Lower housing and frame of a robotic lawn mower, 30,000 a year. Millimetres: x forward of the rear axle, y from the middle, z above ground.
- Cutter cup Ø70 slides 35 upright at x 154; two Ø8 keys at y ±39. Wiper Ø78 × 5, top z 89. Its Ø170 shield rises to z 72.
- Caster bushes Ø10, x 274, y ±66, ends z 76 and 102; 320 N rearward at z 30. Silicone caps Ø18.5, z 94 to 115, shut the tops of their posts.
- Drives seat at y ±100, x/z 97/138.5, 111/89.5, 40/50, −35/54, −38/109; motors Ø42 reach 62 inward at 73/106; 2.5 N m.
- Battery 68 × 94 × 22, x 0, top z 66, leaves downward; hatch face z 37.
- Lid seal z 150.
- Boards: 86 × 144 at x 0, z 98; 34 × 156 at x 267, z 115.5.
- Guards: z 89, y ±138, x 140/190/240.
- Contacts x 320, y ±47, z 119. Switch x −48, z 115.
- Nose comb's back, x 335, brings 150 N.
- Outdoors, IP24.

One piece has to hold cutter, casters and drives in line and keep water out, so I mould it in glass-filled PP with 4 mm walls and 0.7° draft. Slides form the features in the side, front and rear walls.

A wide deck at z 89 carries casters and guards. Behind it a narrow well drops to z 37 between the wheels, for the battery. The bay round the cutter has radius 92, which leaves 7 mm behind the shield.

The cup runs on six straight lands in a 69 mm guide, with 0.8 mm play. The wiper sits below.

The kerb loads the lower caster bush with 320 × 67 / 16 = 1,340 N. The post's wall is only 3.3 mm, so 4 mm gussets under the deck and a box of 2.8 mm ribs above it lead this into the front wall and deck.

Two shelves stop 0.3 mm behind the comb and take the push on the nose.

CAD program (CadQuery, mm):

```python
"""Tub. Here x runs rearward from the rear axle, so the brief's x values change sign."""

import math
import cadquery as cq

SIDES = (-1, 1)  # left, right
DRAFT = 0.7
SQUEEZED = 0.75  # depth of an O-ring's groove over its cord
SEAM = 0.3
LEAD_IN = 0.5  # chamfer at the mouth of a seat
BOSS = 8.5
PILOT = 3.1
SMALL_BOSS, SMALL_PILOT, SMALL_CLEAR = 6.5, 2.3, 3.3  # for thread-forming screws 2.9
DIAL_X = -154
PORT_Y = 47
PORT_Z = 119
COMB_BACK = -335
RIM_Z, DECK_Z, BAY_Z, FLOOR_Z = 150, 89, 78, 37
TUB_WALL, TUB_RIB, TUB_BLEND, DECK_RIB_X = 4, 2.8, 1.2, -228
TUB_FRONT, TUB_REAR, TUB_Y, WING_Y, WING_REAR, WING_RAKE = -300, 50, 88, 152, -104, 17
RIM = [(TUB_FRONT, 84, 12), (-258, WING_Y, 14), (WING_REAR - 1.5, WING_Y, 9), (WING_REAR, TUB_Y, 3), (TUB_REAR, TUB_Y, 9)]
BAY_R, WELL_FRONT, SKIRT_END = 92, -101, -123
WAIST_SCREW, WAIST_LUG, WAIST_POCKET = (-84, 95), (9, 135, 99.3), (3.8, 2.4)  # over each wheel motor: the width, foot and reach of its lug, and the pocket that cores it
LID_SCREWS = [((-307, 22), 0), ((-294.5, 106.3), -32), ((-215, 159), -90), ((-125, 159), -90), (WAIST_SCREW, -90), ((-5, 95), -90), ((57, 35), 180)]  # place and the way to the wall
LID_BOSS_Z = 137
LID_LIP = 147
TUB_CLIPS, TUB_BAND, TUB_NOTCH = [(-144, 95), (-149.5, 95)], (-205, -138, 131, 141), [(-84, 36), (-74.5, 43.5), (-72.5, 43.5), (-72, 36)]
BATTERY, BATTERY_PLAY, BATTERY_BOX, BOX_Z = (68, 94, 22), 0.5, (70, 100, 5), 66  # the play is on each side
HATCH_SCREWS = [*((i * 44, 0) for i in SIDES), *((i * 28, k * 60) for i in SIDES for k in SIDES)]
BATTERY_LEAD, PLUG_WINDOW = (12, -24), (44, 36, 5)  # finger and thumb reach the pack's plug from the hatch
LANE_Y, LANE_Z, LANE_FORKS, LANE_SLOT = 60, 118, (-205, -165), 5.4  # the way of the leads from the nose
SWITCH_X = 48
SWITCH_Z = 115
SWITCH_HOLE = (19.2, 12.9)
MAIN_BOARD_Z = 98
MAIN_SCREWS = [(i * 28, k * 48) for i in SIDES for k in SIDES]
FRONT_BOARD_AT = (-267, 0, 115.5)
FRONT_SCREWS = [(8, s * 42) for s in SIDES]
CONTACT_X = -320
CONTACT_WIDTH = 10
BUFFER_Y = (36, 74)  # shelves that back the comb and the fascia in a collision
CONTACT_SEAL = (3, 2)
SMALL_NUT, CONTACT_WASHER = 2.4, (9, 3.2, 0.8)
CONTACT_POST_X = CONTACT_X + SMALL_NUT + CONTACT_WASHER[2]
GUARD_SCREWS = [(x, 138) for x in (-140, -190, -240)]
MOTOR_AXIS = (-73, 106)
CASE_BACK = 100
CASE_EARS = [(-97, 138.5), (-111, 89.5), (-40, 50), (35, 54), (38, 109)]
WHEEL_MOTOR = (42, 62)
CASTER_AT = (-274, 66)
STEM_CLIP_Z = 108
CASTER_DROP = 6
CASTER_POST = 16.5
CASTER_BOSS, BUSH = (77, STEM_CLIP_Z - CASTER_DROP - 1), (8, 10, 10, 15)  # bore, outside, length, flange
CASTER_BOX, CASTER_BOX_Z, CASTER_GUSSET = 13, 108, (78, 34)  # half the width and the top of the ribs round the cap; foot and reach of those under the deck
CUP = 70
CUP_KEY_R = 39
CUP_KEY = (8, 16)
GUIDE_TOP = 158
WIPER = (CUP, 78, 5)
GUIDE_PLAY = 0.8
GUIDE_LANDS = (0, 50, 130, 180, 230, 310)

LEVEL = cq.Plane.named("XY")
ALONG_X = cq.Plane.named("YZ")  # sketches in y and z, heights along x
ALONG_Y = cq.Plane.named("XZ")  # sketches in x and z, heights along -y


def tan(degrees):
    return math.tan(math.radians(degrees))


def polar(r, degrees, about=(0, 0)):
    return (about[0] + r * math.cos(math.radians(degrees)), about[1] + r * math.sin(math.radians(degrees)))


def both(points):
    """Points and their mirror images across y = 0, in order round an outline."""
    return [*points, *((x, -y, *rest) for x, y, *rest in reversed(points) if y)]


def shifted(places, by):
    return [(x + by[0], y + by[1], *rest) for x, y, *rest in places]


def oblong(length, width, radius, x=0):
    return both([(x - length / 2, width / 2, radius), (x + length / 2, width / 2, radius)])


def solids(shapes):
    """Several solids on one workplane, to be joined or cut together."""
    return cq.Workplane().newObject(list(shapes))


def outline(corners, inset=0.0, z=0.0, plane=LEVEL):
    """A wire through corners (x, y, radius), drawn in by inset."""
    points = [cq.Vector(c[0], c[1]) for c in corners]
    hand = math.copysign(1, sum(a.cross(b).z for a, b in zip(points, points[1:] + points[:1])))
    runs = []
    for before, here, after, corner in zip(points[-1:] + points[:-1], points, points[1:] + points[:1], corners):
        a, b = (here - before).normalized(), (after - here).normalized()
        here = here + cq.Vector(-a.y - b.y, a.x + b.x) * (hand * inset / (1 + a.dot(b))) + cq.Vector(0, 0, z)
        if len(corner) > 2 and corner[2]:
            half = math.acos(a.dot(b)) / 2
            radius = corner[2] - inset * hand * math.copysign(1, a.cross(b).z)
            reach = radius * math.tan(half)
            runs.append([here - a * reach, here + (b - a).normalized() * (radius * (1 / math.cos(half) - 1)), here + b * reach])
        else:
            runs.append([here])
    edges = []
    for run, following in zip(runs, runs[1:] + runs[:1]):
        if len(run) > 1:
            edges.append(cq.Edge.makeThreePointArc(*run))
        edges.append(cq.Edge.makeLine(run[-1], following[0]))
    return cq.Wire.assembleEdges(edges).moved(plane.location)


def prism(corners, wide, narrow, inset=0.0, draft=DRAFT, plane=LEVEL):
    """A drafted block over corners: full size at the height wide, drawn in toward the height narrow."""
    ends = [outline(corners, inset, wide, plane), outline(corners, inset + abs(narrow - wide) * tan(draft), narrow, plane)]
    return cq.Solid.makeLoft(ends, True)


def bosses(places, d, tip, root, draft=DRAFT, plane=LEVEL):
    """Round bosses, d across at the height tip and wider toward root; subtracted, they are drafted pockets."""
    low, high = sorted((tip, root))
    if draft:
        boss = cq.Solid.makeCone(*(d / 2 + abs(z - tip) * tan(draft) for z in (low, high)), high - low)
    else:
        boss = cq.Solid.makeCylinder(d / 2, high - low)
    return solids(boss.moved(plane.location * cq.Location((p[0], p[1], low))) for p in places)


def holes(places, d, start, end, plane=LEVEL):
    return bosses(places, d, start, end, 0, plane)


def cored(places, d, mouth, end, plane=LEVEL):
    """Deep moulded holes, drafted from their mouths; d across half-way in."""
    return bosses(places, d - abs(end - mouth) * tan(0.55), end, mouth, 0.55, plane)


def lead_ins(places, d, mouth, way, size=LEAD_IN, plane=LEVEL):
    """Chamfers for the mouths of holes; way is 1 where the holes run upward from there, and -1 where downward."""
    return bosses(places, d - 0.2, mouth + way * (size + 0.1), mouth, 45, plane)


def rib(a, b, thick, tip, root, plane=LEVEL, draft=0.55):
    """A drafted rib from a to b, thick at the height root."""
    along = cq.Vector(b[0] - a[0], b[1] - a[1]).normalized() * (thick / 2)
    corners = [(p[0] - s * along.y, p[1] + s * along.x) for p, s in ((a, 1), (b, 1), (b, -1), (a, -1))]
    return prism(corners, root, tip, draft=draft, plane=plane)


def edges_at(body, z):
    """The level edges of a body at the height z."""
    return body.edges().filter(lambda edge: all(abs(edge.positionAt(t).z - z) < 0.01 for t in (0, 0.5, 1)))


def foot_edges(body, place, d, wall, plane=LEVEL):
    """The edges round the foot of a boss about d across, on a wall near the height wall."""

    def at_foot(edge):
        points = [plane.toLocalCoords(edge.positionAt(t)) for t in (0, 0.5, 1)]
        return all(abs(p.z - wall) < 1 and abs(math.hypot(p.x - place[0], p.y - place[1]) - d / 2) < 0.8 for p in points)

    return body.edges().filter(at_foot)


DIAL = [(DIAL_X, 0)]
CASTERS = both([CASTER_AT])
PORTS = [(s * PORT_Y, PORT_Z) for s in SIDES]
LID_PLACES = both([place for place, way in LID_SCREWS])


def tub_body(inset):
    """The tub as one solid, inset under its skin: wide deck in front, deep well between the wheels, the cutter's bay and the battery's box."""
    deck, knee, draw = DECK_Z + inset, LID_LIP - 1, lambda z: inset + (RIM_Z - z) * tan(DRAFT)
    rake = WING_RAKE * (knee - deck) / (knee - DECK_Z)
    low_rim = [(x - rake * (x in (WING_REAR, WING_REAR - 1.5)), y, r) for x, y, r in RIM]
    well = both([(WELL_FRONT, TUB_Y, 0), RIM[-1]])
    rings = [outline(both(corners), draw(z), z) for corners, z in ((RIM, RIM_Z), (RIM, knee), (low_rim, deck))]
    body = cq.Workplane(obj=cq.Solid.makeLoft(rings, True)).clean()
    if inset == TUB_WALL:
        body = edges_at(body, deck).fillet(TUB_BLEND)
    return (
        body.union(prism(well, knee, FLOOR_Z + inset, draw(knee)))
        .cut(bosses(DIAL, 2 * (BAY_R + inset), BAY_Z + inset, FLOOR_Z - 1))
        .cut(prism(oblong(*BATTERY_BOX), FLOOR_Z - 1, BOX_Z + inset, -inset))
    )


def key_slot(side, grow):
    """The upright slot in the guide in which a key of the motor cup slides."""
    half = CUP_KEY[0] / 2 + 0.25 + grow
    return [(DIAL_X + s * half, side * y, r) for s, y, r in ((-1, CUP / 2 - 2, 0), (1, CUP / 2 - 2, 0), (1, CUP_KEY_R + half, half - 0.5), (-1, CUP_KEY_R + half, half - 0.5))]


def caster_ribs(x, y):
    """They lead a blow on a caster from its post into the front wall and the ribs of the deck: gussets under the deck, and a box round the cap above it."""
    foot, reach = CASTER_GUSSET
    gussets = [rib((TUB_FRONT + 2.5, y), (x + reach + 12, y), TUB_WALL, foot, DECK_Z + 1), rib((x, y - reach), (x, y + reach), TUB_WALL, foot, DECK_Z + 1)]
    gussets += [rib(polar(-CASTER_BOX * 1.5, a, (x, y)), polar(CASTER_BOX * 1.5, a, (x, y)), TUB_RIB, foot + 1, DECK_Z + 1) for a in (45, 135)]
    box = [rib((TUB_FRONT + 2.5, y + s * CASTER_BOX), (DECK_RIB_X, y + s * CASTER_BOX), TUB_RIB, CASTER_BOX_Z, DECK_Z + 1) for s in SIDES]
    box += [rib((x + s * CASTER_BOX, y - CASTER_BOX), (x + s * CASTER_BOX, y + CASTER_BOX), TUB_RIB, CASTER_BOX_Z - 3, DECK_Z + 1) for s in SIDES]
    return solids(gussets + box)


def waist_lug(side):
    """The side slide forms this boss of the lid's screws, so it runs right back to the wall."""
    width, foot, reach = WAIST_LUG
    corners = [(WAIST_SCREW[0] + s * width / 2, z, r) for s, z, r in ((-1, foot, 2), (1, foot, 2), (1, LID_LIP - 0.5, 0), (-1, LID_LIP - 0.5, 0))]
    return prism(corners, -side * (TUB_Y - 2.5), -side * reach, plane=ALONG_Y)


def waist_pocket(side):
    return prism(shifted(oblong(*WAIST_POCKET, 0.6), (WAIST_SCREW[0], side * (TUB_Y + WAIST_POCKET[1] / 2 + 0.1))), LID_LIP, LID_BOSS_Z)


deck_top = DECK_Z + TUB_WALL
lands = cq.Workplane(
    obj=cq.Compound.makeCompound([rib(polar(CUP / 2 - 1, a, DIAL[0]), polar(CUP / 2 + 2, a, DIAL[0]), 5, GUIDE_TOP, DECK_Z) for a in GUIDE_LANDS])
).cut(holes(DIAL, CUP + GUIDE_PLAY, DECK_Z, GUIDE_TOP))

tub = tub_body(0).cut(tub_body(TUB_WALL))

# Rounded inside corners of the well and the cutter's bay; the battery's box stays square for the pack
corners = edges_at(tub, FLOOR_Z + TUB_WALL).vals()
for x, z in ((WELL_FRONT, DECK_Z), (WELL_FRONT, BAY_Z + TUB_WALL), (DIAL_X + BAY_R, BAY_Z)):
    spot = cq.Vertex.makeVertex(x, 0, z)
    corners.append(min(edges_at(tub, z).vals(), key=lambda edge: edge.distance(spot)))
tub = tub.newObject(corners).fillet(TUB_BLEND)

# Guide of the motor cup, with its six straight lands, two key slots, stays and the wiper's seat
tub = tub.union(bosses(DIAL, CUP + GUIDE_PLAY + 7.1, GUIDE_TOP, DECK_Z + 1, 0.55))
tub = foot_edges(tub, DIAL[0], CUP + GUIDE_PLAY + 7.1, deck_top).fillet(TUB_BLEND)
tub = (
    tub.union(solids(prism(key_slot(s, 3.8), DECK_Z + 1, GUIDE_TOP, draft=0.55) for s in SIDES))
    .union(solids(rib(polar(CUP / 2 + 3, a, DIAL[0]), polar(CUP / 2 + 24, a, DIAL[0]), 2.8, 125, DECK_Z + 1) for a in (130, 180, 230)))
    .union(bosses(DIAL, WIPER[1] + 6, DECK_Z - WIPER[2] - 0.5, DECK_Z + 1))
)
tub = foot_edges(tub, DIAL[0], WIPER[1] + 6, DECK_Z).fillet(TUB_BLEND)
tub = (
    tub.cut(holes(DIAL, WIPER[1], DECK_Z - WIPER[2] - 1, DECK_Z))
    .cut(lead_ins(DIAL, WIPER[1], DECK_Z - WIPER[2] - 0.5, 1))
    .cut(bosses(DIAL, CUP + GUIDE_PLAY + 0.4, DECK_Z, GUIDE_TOP, 0.55))
    .union(lands)
    .cut(lead_ins(DIAL, CUP + GUIDE_PLAY, GUIDE_TOP, -1, 1.2))
    .cut(solids(prism(key_slot(s, 0.6), GUIDE_TOP, deck_top, draft=0.55) for s in SIDES))
)

# Ribs that stiffen the deck, with forks that carry the leads
prongs = [(x, s * LANE_Y + k * LANE_SLOT / 2, k) for x in LANE_FORKS for s in SIDES for k in SIDES]
tub = (
    tub.union(solids(rib((x, s * 50), (x, s * (WING_Y - 2.5)), TUB_RIB, deck_top + 16, DECK_Z + 1) for x in LANE_FORKS for s in SIDES))
    .union(solids(rib((x, y), (x, y + k * 4.5), TUB_RIB - 0.4, LANE_Z + 7, deck_top + 15) for x, y, k in prongs))
    .union(rib((DECK_RIB_X, 2.5 - WING_Y), (DECK_RIB_X, WING_Y - 2.5), TUB_RIB, deck_top + 16, DECK_Z + 1))
    .union(solids(rib((-270, s * y), (-128, s * y), TUB_RIB, deck_top + 14, DECK_Z + 1) for y in (88, 116) for s in SIDES))
)

# Ribs that tie the battery's box to the walls of the well, and ribs in it that locate the pack
pack, box = (BATTERY[0] / 2 + BATTERY_PLAY, BATTERY[1] / 2 + BATTERY_PLAY), (BATTERY_BOX[0] / 2 + 2, BATTERY_BOX[1] / 2 + 2)
tub = (
    tub.union(solids(rib((x, s * (BATTERY_BOX[1] / 2 + 2)), (x, s * (TUB_Y - 3)), TUB_RIB, BOX_Z, FLOOR_Z + 1) for x in (-14, 14) for s in SIDES))
    .union(solids(rib((polar(BAY_R + 2.5, math.degrees(math.asin(y / BAY_R)), DIAL[0])[0], s * y), (-BATTERY_BOX[0] / 2 - 2, s * y), TUB_RIB, BOX_Z, FLOOR_Z + 1) for y in (14, 38) for s in SIDES))
    .union(solids(rib((i * pack[0], k * 19), (i * box[0], k * 19), TUB_RIB, FLOOR_Z + 3.5, BOX_Z + 1) for i in SIDES for k in SIDES))
    .union(solids(rib((i * 18, k * pack[1]), (i * 18, k * box[1]), TUB_RIB, FLOOR_Z + 3.5, BOX_Z + 1) for i in SIDES for k in SIDES))
)

# The well's sides run on as skirts beside the cutter
tub = tub.union(solids(rib((WELL_FRONT + 2, s * (TUB_Y - 2.8)), (SKIRT_END, s * (TUB_Y - 2.8)), 3.6, FLOOR_Z, DECK_Z + 1) for s in SIDES))

# Caster posts
for end in CASTER_BOSS:
    tub = tub.union(bosses(CASTERS, CASTER_POST, end, DECK_Z + TUB_WALL / 2))
for place in CASTERS:
    tub = tub.union(caster_ribs(*place))
tub = tub.cut(holes(CASTERS, BUSH[1] - 0.08, *CASTER_BOSS))
for mouth, way in zip(CASTER_BOSS, (1, -1)):
    tub = tub.cut(lead_ins(CASTERS, BUSH[1] - 0.08, mouth, way))

# Bosses for lid, guards, hatch and boards
for (x, y), way in LID_SCREWS:
    tub = tub.union(solids(rib((x, s * y), polar(8.5, s * way, (x, s * y)), 2.6, LID_BOSS_Z + 0.5, LID_LIP - 0.5) for s in SIDES))
tub = tub.union(bosses(LID_PLACES, BOSS - 0.3, LID_BOSS_Z, RIM_Z))
for s in SIDES:
    tub = tub.union(waist_lug(s)).cut(waist_pocket(s))
tub = tub.cut(cored(LID_PLACES, PILOT, RIM_Z, LID_BOSS_Z))
for places, d, face in ((both(GUARD_SCREWS), BOSS, DECK_Z), (HATCH_SCREWS, BOSS - 0.7, FLOOR_Z)):
    tub = tub.union(bosses(places, d, face + 14, face + 1)).cut(cored(places, PILOT, face, face + 11.5))
for places, seat, face in ((MAIN_SCREWS, MAIN_BOARD_Z, BOX_Z), (shifted(FRONT_SCREWS, FRONT_BOARD_AT), FRONT_BOARD_AT[2], DECK_Z)):
    tub = (
        tub.union(bosses(places, SMALL_BOSS, seat, face + TUB_WALL - 1))
        .cut(cored(places, SMALL_PILOT - 0.1, seat, seat - 12))
        .cut(cored(places, 3, face, seat - 15))
    )
tub = tub.cut(prism(shifted(oblong(*PLUG_WINDOW), BATTERY_LEAD), BOX_Z + TUB_WALL + 1, BOX_Z))

for s in SIDES:
    # Collar and posts for the wheel drive
    tub = tub.union(bosses([MOTOR_AXIS], WHEEL_MOTOR[0] + 10.5, s * CASE_BACK, s * (TUB_Y - 2.5), plane=ALONG_Y))
    tub = foot_edges(tub, MOTOR_AXIS, WHEEL_MOTOR[0] + 10.5, s * TUB_Y, ALONG_Y).fillet(TUB_BLEND)
    low_ears = [p for p in CASE_EARS if p[1] < deck_top and p[0] < WELL_FRONT]
    tub = (
        tub.cut(bosses([MOTOR_AXIS], WHEEL_MOTOR[0] + 2, s * (TUB_Y - 6), s * CASE_BACK, plane=ALONG_Y))
        .union(bosses(CASE_EARS, BOSS, s * CASE_BACK, s * (TUB_Y - 2.5), plane=ALONG_Y))
        .union(bosses(low_ears, BOSS - 0.2, s * (TUB_Y - 4), s * TUB_Y, plane=ALONG_Y))
        .cut(cored(CASE_EARS, PILOT, s * CASE_BACK, s * (TUB_Y - 2), ALONG_Y))
    )
    # Clip pockets and the sunken band in the side wall
    marks = [[(x + u, z + v) for u, v, _ in oblong(4.2, 7, 0)] for x, z in TUB_CLIPS]
    marks.append([(TUB_BAND[i], TUB_BAND[k]) for i, k in ((0, 2), (1, 2), (1, 3), (0, 3))])
    tub = tub.cut(solids(prism(mark, s * (WING_Y + 1), s * (WING_Y - 1.9), draft=3, plane=ALONG_Y) for mark in marks))
    tub = tub.cut(prism(TUB_NOTCH, s * TUB_Y, s * (TUB_Y - 2.8), draft=0, plane=ALONG_Y))

# Buffers behind the comb
tub = tub.union(
    solids(
        prism([(s * y, z) for y, z in zip((*BUFFER_Y, *BUFFER_Y[::-1]), (DECK_Z, DECK_Z, deck_top, deck_top))], TUB_FRONT + 3, COMB_BACK + SEAM, plane=ALONG_X)
        for s in SIDES
    )
)

# Posts for the charging contacts, with cheeks that keep them upright
tub = (
    tub.union(bosses(PORTS, 10.6, CONTACT_POST_X, TUB_FRONT + 2, plane=ALONG_X))
    .union(solids(rib((y + s * (CONTACT_WIDTH / 2 + 1.3), z - 3), (y + s * (CONTACT_WIDTH / 2 + 1.3), z + 3), 2.6, CONTACT_X - 3, TUB_FRONT + 2, ALONG_X) for y, z in PORTS for s in SIDES))
    .union(solids(rib((y - CONTACT_WIDTH / 2 - 1, z), (y + CONTACT_WIDTH / 2 + 1, z), 5, CONTACT_POST_X + 0.5, TUB_FRONT + 2, ALONG_X) for y, z in PORTS))
    .cut(cored(PORTS, SMALL_CLEAR + 0.1, CONTACT_POST_X - 1, TUB_FRONT + 6, ALONG_X))
    .cut(holes(PORTS, CONTACT_SEAL[0] + 2.55 * CONTACT_SEAL[1], CONTACT_POST_X, CONTACT_POST_X + SQUEEZED * CONTACT_SEAL[1], ALONG_X))
)

# Sunken seat of the main switch
window = [(y, SWITCH_Z + z) for y, z, _ in oblong(*SWITCH_HOLE, 0)]
tub = tub.cut(prism(window, TUB_REAR + 1, SWITCH_X, -3, 10, ALONG_X)).cut(prism(window, SWITCH_X, TUB_REAR - 6, draft=0, plane=ALONG_X))

result = tub
```
